- Closes the rear of the steel shell round a furnace lining and carries what is mounted there.
- Datum: chamber axis; x right, z up. Shell outside: x = ±278.5, underside z = -228.5. Deck at z = -248.5.
- Fans in the deck blow up in front of this part. Most of the air should go to the shell's sides, some up a 50 mm wide channel behind x = 0.
- Two 8 mm thermocouple sheaths pass at x = 0, z = 98 and 42.
- Insulators of live bars, M6: x = ±50, z = -170 and 200.
- Pillars, M4: (0, -170), (0, 200), (-125, 88), (-230, 10), (-230, -120), (-100, -20), (-100, -140).
- Thermostats, M3 pairs 24 apart upright: (-200, -130), (-170, -130). Earth, M4: (220, -180.5).
- About 100 to 220 °C.
- 60 a year.

Everything here hangs on one flat face, so a flat sheet is enough: 1.5 mm DC01, 557 x 468 mm, laser-cut with all its holes in one setting. That keeps the bars, pillars and sheaths in line with each other. Zinc takes this heat, where ordinary paint would not.

The sheet reaches 11 mm below the shell's underside. This skirt leaves only 9 mm over the deck, so most of the fans' air turns toward the side walls. A notch 100 mm wide in its middle lets some through to the channel.

The mounting holes take studs pressed in from the front, because nobody can reach a nut behind the lining. The sheaths get 12 mm holes, 2 mm clear all round, so that shell and lining can grow by different amounts. The sheet is welded to the shell's rear edge.

The part in FreeCAD (millimetres):

```python
"""Inner shell back. Its skirt turns most of the fans' air toward the side walls; a gap in it lets some through to the channel behind x = 0."""

import FreeCAD as App
import Part
from FreeCAD import Vector

DECK_Z = 352
T = 1.5
BAR_X = 50
CUTOUT_PITCH = 24
SHELL_BOND = (220, 420)
CH_W = 254
CH_H = 254
BOARD = 50
SIDE_BOARD = 60
OUTER_BOARD = 40
SPACER_H = 20
HOT_X, HOT_Z = CH_W / 2 + SIDE_BOARD, CH_H / 2 + BOARD
LINING_X, LINING_Z = HOT_X + BOARD + OUTER_BOARD, HOT_Z + BOARD
CH_Z = DECK_Z + SPACER_H + T + LINING_Z  # the chamber's axis
SKIRT = 11
INSULATOR_ZS = (-170, 200)
PROBE_ZS = (98, 42)  # one thermocouple for the controller, and one for the limiter
PROBE_D = 8
SKIRT_GAP = 100
PROBE_CLIPS = [(-125, PROBE_ZS[0] - 10), (-230, 10), (-230, -120), (-100, -20), (-100, -140)]  # keep both leads off the shell and the live riser bar
PILLARS = [(0, z) for z in INSULATOR_ZS] + PROBE_CLIPS
SHELL_THERMOSTATS = ((-200, -130), (-170, -130))  # run-on and cut-out: here the shell has 100 to 135 C with the fans, and over 200 without
THERMOSTAT_STUDS = [(x, z + s * CUTOUT_PITCH / 2) for x, z in SHELL_THERMOSTATS for s in (-1, 1)]
AFT = Vector(0, 1, 0)
SIDES = (-1, 1)


def drill(shape, points, way, d, depth):
    return shape.cut([Part.makeCylinder(d / 2, depth, Vector(*p), way) for p in points])


def oblong(w, h, r, x, z):
    """A plate with round corners, centred at x, z."""
    plate = Part.makeBox(w, T, h, Vector(x - w / 2, 0, z - h / 2))
    return plate.makeFillet(r, [e for e in plate.Edges if e.BoundBox.YLength > T / 2])


back = oblong(2 * (LINING_X + T), 2 * (LINING_Z + T) + SKIRT, 2 * T, 0, -SKIRT / 2)
back = back.cut(oblong(SKIRT_GAP, 2 * SKIRT, 2 * T, 0, -LINING_Z - T - SKIRT))
back = drill(back, [(s * BAR_X, 0, z) for s in SIDES for z in INSULATOR_ZS], AFT, 6, T)
back = drill(back, [(x, 0, z) for x, z in THERMOSTAT_STUDS], AFT, 3, T)
back = drill(back, [(x, 0, z) for x, z in PILLARS], AFT, 4, T)
back = drill(back, [(0, 0, z) for z in PROBE_ZS], AFT, PROBE_D + 4, T)
back = drill(back, [(SHELL_BOND[0], 0, SHELL_BOND[1] - CH_Z)], AFT, 4, T)

result = back
Part.show(result)
```
